Inside a robot joint, an encoder board must stand at a fixed distance behind the brake. From the brake's rear face (Ø70, with a spigot Ø53.94 × 1), the code rings rise 5.1 mm inside Ø50. The board's read heads hang 1.0 mm below it and need 0.5 mm of air. Three M3 × 20 screws on a 31 mm radius, at 60, 180 and 300°, must pass through the brake, which is 12 mm thick, into the end shield beyond and grip about 6 mm there. Three M2.5 screws on the same radius, at 0, 120 and 240°, come from behind, clamp the Ø70.6 board and enter 3.8 mm. A cap with a Ø71.06 bore is centred on the outside. The joint is sealed and dry here, and 6,000 pieces are needed a year.

The height follows from the air gap: 5.1 + 0.5 + 1.0 = 6.6 mm. Both faces must be parallel and that height true, which a lathe gives easily, so this is a plain ring turned from thick 6061 tube.

The bore is Ø54, a close fit on the brake's spigot. The outside is Ø71, with 0.03 mm of play a side in the cap.

The M3 heads would lift the board if they stood on top. They sit in Ø6 counterbores on a 2 mm floor, which leaves 20 − 2 − 12 = 6 mm of screw for the end shield and puts the heads 1.6 mm below the board. Between them, three M2.5 threads run right through. With 3.8 mm of engagement they hold well beyond what a board needs.

The model, in build123d:

```python
"""Large board carrier. Sets the air gap between the code rings and the encoder board's read heads.

Z runs along the joint's axis from its moving seam (z = 0): the brake's rear face is at z = 116, and the board lies on z = 122.6.
"""

import math
from typing import NamedTuple
from build123d import *

PITCH = {2: 0.4, 2.5: 0.45, 3: 0.5, 4: 0.7, 5: 0.8, 6: 1, 8: 1.25, 12: 1, 16: 1.5}  # M12 and M16 are the fine threads of round sockets
CLEAR = {2.5: 2.9, 3: 3.4, 4: 4.5, 5: 5.5, 6: 6.6, 8: 9}
HEAD = {2.5: (4.5, 2), 3: (5.5, 2.5), 4: (7, 3), 5: (8.5, 4), 6: (10, 5), 8: (13, 6)}  # ISO 4762: across, key
DRILL_POINT = 140


class Ring(NamedTuple):
    """Places spaced evenly on a circle."""
    r: float
    count: int
    first: float = 0

    def spots(self, z=0.0, way=1):
        """Each place at height z, looking up (way = 1) or down."""
        return [Rot(0, 0, self.first + 360 * k / self.count) * Pos(self.r, 0, z) * Rot(90 - 90 * way, 0, 0) for k in range(self.count)]


class Holes(NamedTuple):
    """Like holes. The Z of each spot points out of the face that they enter."""
    kind: str  # drilled, reamed, tapped or milled
    d: float
    spots: list
    depth: float  # of the hole, fit or thread
    pilot: float = 0  # the drill before reamer or tap
    pilot_depth: float = 0
    sunk: tuple = ()  # a counterbore: across, deep


def clearance(m, spots, depth, sunk=()):
    return Holes("drilled", CLEAR[m], spots, depth, sunk=sunk)


def tapped_through(m, spots, thickness):
    return Holes("tapped", m, spots, thickness, m - PITCH[m])


SEAL_SQUEEZED = 1.5
SEAL_GAP = 0.25
EDGE = 0.3  # a broken edge
BOND = 0.05
LOOSE = 0.3
LINK_DOWEL = 8
BOARD_T = 1.6
SPACER_H = 2.5
BRAKE_FLOAT = 1
CODE_H = 5.1
CODE_AIR = 0.5
CODE_SHELF = 3
TUBE_FLAT = 0.35
READ_H = 1
PLATE_T = 2.5
BUSH_L = 2
LEAD_ANGLE = 215
SMALL_M = 2.5


class Socket(NamedTuple):
    """A keyed angle socket with its plug in it. The plug is 1.2 narrower and 0.6 lower."""
    width: float
    length: float
    height: float
    ways: int
    pitch: float
    pin_d: float
    rows: int = 1

    def lanes(self):
        across = self.ways // self.rows
        return [self.pitch * (k - (across - 1) / 2) for k in range(across)]

    def pins(self, place):
        return [place * Pos(row * self.pitch - 0.8 * self.length, y, BOARD_T) for row in range(self.rows) for y in self.lanes()]


SIGNAL = Socket(5.6, 11, 5, 4, 2, 0.8, 2)
TWIN = Socket(6, 8, 4.8, 2, 2, 0.8)
ARM_BUS, WRIST_BUS = Socket(12, 15, 5.6, 2, 5, 2), Socket(6.6, 12, 4.4, 2, 2.5, 1.1)


def beside(power, side=1):
    """From a bus socket to its signal socket."""
    return Pos(0, side * ((power.width + SIGNAL.width) / 2 + 0.5))


class Size:
    """The sizes of a joint, in two columns: large (J1 to J3) and small (J4 to J6)."""

    def __init__(j, name):
        by = lambda large, small: large if name == "Large" else small
        j.name = name

        # housing and cap
        j.r, j.wall = by(58, 41), by(4, 3.5)
        j.nose, j.tail, j.branch = by(73, 54), by(62, 48), by(65, 48)  # seam to branch axis, on to the cap; barrel axis to branch face
        j.blend = by((6.5, 10, 3.5), (6.5, 9, 5.5))  # along the branch, toward the seam, toward the cap
        j.end = j.nose + j.tail
        j.branch_face = Pos(j.branch, 0, j.nose) * Rot(0, 90, 0)
        j.disc_r, j.cap_ring = by(49, 32.5), Ring(by(54.6, 37.5), 4, 45)
        j.cap_bore, j.mouth_depth = by(50.25, 32.75), by(12, 9)
        j.lip_r = j.cap_bore + 1.75 - LOOSE
        j.pry_ring = Ring(j.lip_r + 3, 2, 90)
        j.o_ring = by(99, 64)
        j.bulkhead_r, j.bulkhead_t, j.window = by(38, 25.3), by(7, 5.5), by(24, 19)

        # the face by which two links join: pilot, screws and dowel
        j.pilot_r, j.pilot_h, j.link_t = by(45, 30), by(4, 3), by(12.5, 9)
        j.m, j.link_screw = by(4, 3), by(14, 10)
        j.link_ring = by(Ring(50.25, 10, 18), Ring(35, 8, 22.5))
        j.link_dowel = Ring(j.link_ring.r, 1, j.link_ring.first / 2)

        # output flange and cable tube
        j.flange_r, j.flange_t, j.hub_z = by(54.2, 38.1), by(6, 4.5), by(3.5, 2.5)
        j.mouth_r, j.groove_r = j.flange_r + SEAL_GAP, j.flange_r + SEAL_SQUEEZED
        j.boss_r, j.boss_z, j.tube_r, j.tube_bore = by(13, 8), by(-8, -6.5), by(9, 5), by(7.5, 4)
        j.bush_r, j.tube_z = j.tube_r + 0.5, j.boss_z + BUSH_L + 1
        j.hub_m, j.hub_screw, j.hub_ring = by(5, 3), by(16, 12), Ring(by(25, 12.25), 8)
        j.hub_pin, j.hub_pins, j.hub_o_ring = by((5, 12), (3, 8)), Ring(j.hub_ring.r, 2, 22.5), by(21, 13)
        j.hub_pin_z = j.hub_z - by(5.5, 4)  # both its holes are blind, so it can't work out

        # crossed-roller bearing
        j.race_bore, j.race_r, j.race_outer = by(10, 5.5), by(31, 16), by(42.5, 27.5)
        j.race_front, j.race_back, j.roller = by(10.5, 8), by(24.5, 18.5), 3.2  # the last is half a roller's diagonal

        # strain-wave gear and its case
        j.cup_boss_r, j.cup_boss_t, j.cup_r, j.cup_end = by(20, 12), by(6.5, 4), by(31.3, 17.8), by(54.5, 38.5)
        j.cup_z, j.cup_screw, j.cup_ring = j.race_back - 1.5, by(12, 8), Ring(by(15.2, 8.75), 9, 20)
        j.cup_pin, j.cup_pins = by((4, 12), (2, 8)), Ring(by(16.8, 10), 3)
        j.spline_r, j.spline_t, j.cam_hub = by(42.5, 25), by(10, 6), by(13, 10)
        j.tie_screw, j.tie_ring = by(50, 35), Ring(by(37.5, 22), by(16, 8))
        j.case_r, j.case_lip = j.race_outer + 2.5, 2.5
        j.gear_o_ring, j.gear_cord = by(66, 38), by(1, 0.6)
        j.gear_faces = ((j.race_back, -1), (j.cup_end - j.spline_t, 1), (j.cup_end, -1))  # the sealed faces, and the side that has the groove
        j.gear_dowel, j.spline_dowel = Ring(j.tie_ring.r, 1, 180 / j.tie_ring.count), j.spline_t + LINK_DOWEL

        # motor, casing and end shield
        j.casing_r, j.casing_floor, j.casing_end = by(46.5, 32), by(66.5, 47.5), by(99, 68.5)
        j.stator_r, j.stator_bore, j.stack_z, j.stack_h, j.turns_h = by(38, 25), by(25.5, 14), by(68.5, 51.8), by(24, 11), by(4, 3.5)
        j.turns_r, j.collar_w = by(36, 23.8), by(1, 2)  # the outside of the end turns; the collar that the rotor stops on
        j.stator_seat = j.stator_r + BOND  # bonded with toughened epoxy, so that the casing keeps its ground sizes
        j.shaft_r, j.shaft_bore, j.rotor_seat = by(12.5, 7.5), by(9.75, 5.5), by(14, 8.5)
        j.journal_r, j.flats = j.shaft_r - 0.5, by(22.5, 13)
        j.bearing, j.bearing_r, j.bearing_w, j.bearing_split = by("6805", "6802"), by(18.5, 12), by(7, 5), by(14.4, 8.95)
        j.seal_r, j.seal_w, j.land_r = by(16, 10.5), by(4, 3), by(15.3, 9.8)
        j.shield_back, j.shield_spigot, j.rear_bearing, j.spring_h = by(104, 73), by(2, 1.5), by(94.5, 65), 1.2
        j.seat_screw, j.seat_ring = by(20, 16), by(Ring(42.25, 12, 15), Ring(28.5, 8, 22.5))  # at 5.5 and 3 kN each, they hold 420 and 100 Nm by friction
        j.shield_ring, j.seat_dowel = Ring(j.seat_ring.r, 4, 2 * j.seat_ring.first), Ring(j.seat_ring.r, 1, 180)
        j.lead_z, j.lead_notch = by(94, 64.7), by(10, 8)

        # brake, encoders and boards
        j.brake_r, j.brake_h, j.brake_m, j.brake_screw = by(35, 24), by(12, 10.5), by(3, 2.5), by(20, 16)
        j.brake_ring = Ring(by(31, 20.75), 3, 60)
        j.brake_back = j.shield_back + j.brake_h
        j.disc_z = j.shield_back + BRAKE_FLOAT  # the hub's front; the shaft's flats begin at the end shield's back
        j.carrier_bore, j.carrier_r, j.carrier_h, j.carrier_floor = by(27, 17.3), j.brake_r + 0.5, CODE_H + CODE_AIR + READ_H, by(2, 1.5)
        j.code_split, j.code_r, j.code_seat = by(15.5, 11), by(25, 15.5), j.flats / 2 - 0.1
        j.shaft_end = j.brake_back + CODE_SHELF
        j.set_z = {"motor": j.brake_back + 1.7, "output": j.brake_back + CODE_H + 1.1}
        j.encoder_z = j.brake_back + j.carrier_h
        j.plate_z = j.encoder_z + BOARD_T
        j.tube_bearing, j.tube_seat, j.tube_bearing_r = by("6703", "6700"), by(8.5, 5), by(11.5, 7.5)
        j.tube_shoulder, j.tube_flat = j.shaft_end + CODE_AIR, j.tube_seat - TUBE_FLAT
        j.encoder_bore, j.code_hub_r = j.tube_bearing_r - 0.5, j.tube_bearing_r - 0.8
        j.plate_r, j.plate_boss, j.skirt_z = by(j.bulkhead_r - 0.15, 26), j.tube_bearing_r + 1.8, by(j.shield_back + 0.5, j.brake_back + 3)
        j.board_z = j.plate_z + PLATE_T + SPACER_H
        j.board_r, j.board_flat, j.lead_flat, j.board_bore = by(48.5, 31.5), by(41, 24.5), by(38, 26), j.tube_bore + 1.5
        j.board_ring = Ring(j.brake_ring.r, 3)
        j.header = by((-22, 16), (-15.5, 11))  # where the encoder board plugs into the drive board
        j.pad_at, j.pad_size = by((15.5, -22), (8.3, -16.8)), by((13, 20), (11.5, 14.5))  # under the bridges

        # sockets and wires
        j.wire, j.phase_wire, j.lane = by(3, 1.7), by(2, 1.4), by(3.3, 2.2)
        j.sway, j.waves = by((2.5, 6), (1.2, 8))  # the wires' slack in the cable tube
        j.throat, j.guide_r = j.tube_bore - EDGE, j.board_bore + 0.8
        j.tie_x = j.guide_r + 1.8
        j.power, j.motor = by(ARM_BUS, WRIST_BUS), by(Socket(12, 15, 5.6, 3, 3.5, 1.5), Socket(9, 12, 4.4, 3, 2.5, 1.1))
        j.drop_x, j.through_x, j.phase_x, j.phase_y = by(46, 28.5), by(51.5, 36.2), by(48.2, 33.6), by(-12, -9.5)
        centre, branch = Pos(by(-24, -16), by(2.5, 2.3)), Pos(by(23, 12), by(16, 12.5)) * Rot(0, 0, -25)
        j.sockets = {  # the wires' end of each mated plug, looking the way the wires leave; each plug has its length free to be drawn
            "centre power": (j.power, centre), "centre signal": (SIGNAL, centre * beside(j.power, -1)),
            "branch power": (j.power, branch), "branch signal": (SIGNAL, branch * beside(j.power)),
            "motor": (j.motor, Pos(by(19, 10), by(-18, -14))),
            "brake": (TWIN, Rot(0, 0, LEAD_ANGLE) * Pos(j.lead_flat - by(3, 2), 0)),
            **by({"wrist power": (WRIST_BUS, Pos(-20, 11) * Rot(0, 0, -90))}, {}),  # fused; the wrist's thin leads fit no other socket of J3's board
        }


LARGE = Size("Large")


def section(points, corner=chamfer, plane=Plane.XZ):
    """A half section to revolve. A point is (r, z), or (r, z, size) with its corner chamfered or rounded."""
    with BuildSketch() as sketch:
        Polygon(*[p[:2] for p in points], align=None)
        for r, z, size in (p for p in points if len(p) == 3):
            corner(sketch.vertices().sort_by_distance((r, z, 0))[0], size)
    return plane * sketch.sketch


def drill(*groups):
    """Cuts holes in the piece that is being built."""
    for h in groups:
        blind = h.pilot_depth or h.kind == "milled"
        end = -h.depth if blind else -h.depth - 0.01
        points = [(0, 0), (h.sunk[0] / 2, 0), (h.sunk[0] / 2, -h.sunk[1]), (h.d / 2, -h.sunk[1])] if h.sunk else [(0, 0), (h.d / 2, 0)]
        points.append((h.d / 2, end))
        if h.pilot_depth:
            tip = h.pilot_depth + h.pilot / 2 / math.tan(math.radians(DRILL_POINT / 2))
            points += [(h.pilot / 2, end), (h.pilot / 2, -h.pilot_depth), (0, -tip)]
        else:
            points.append((0, end))
        cutter = Solid.revolve(section(points).face(), 360, Axis.Z)
        add([spot * cutter for spot in h.spots], mode=Mode.SUBTRACT)


def board_carrier_section(j):
    return [(j.carrier_bore, j.brake_back, EDGE), (j.carrier_r, j.brake_back, EDGE), (j.carrier_r, j.encoder_z, EDGE), (j.carrier_bore, j.encoder_z, EDGE)]


def board_carrier_holes(j):
    sunk = (HEAD[j.brake_m][0] + 0.5, j.carrier_h - j.carrier_floor)
    return [clearance(j.brake_m, j.brake_ring.spots(j.encoder_z), j.carrier_h, sunk), tapped_through(SMALL_M, j.board_ring.spots(j.encoder_z), j.carrier_h)]


L = LARGE
j = L

with BuildPart() as carrier:
    revolve(section(board_carrier_section(j)), Axis.Z)
    drill(*board_carrier_holes(j))

result = carrier.part
```
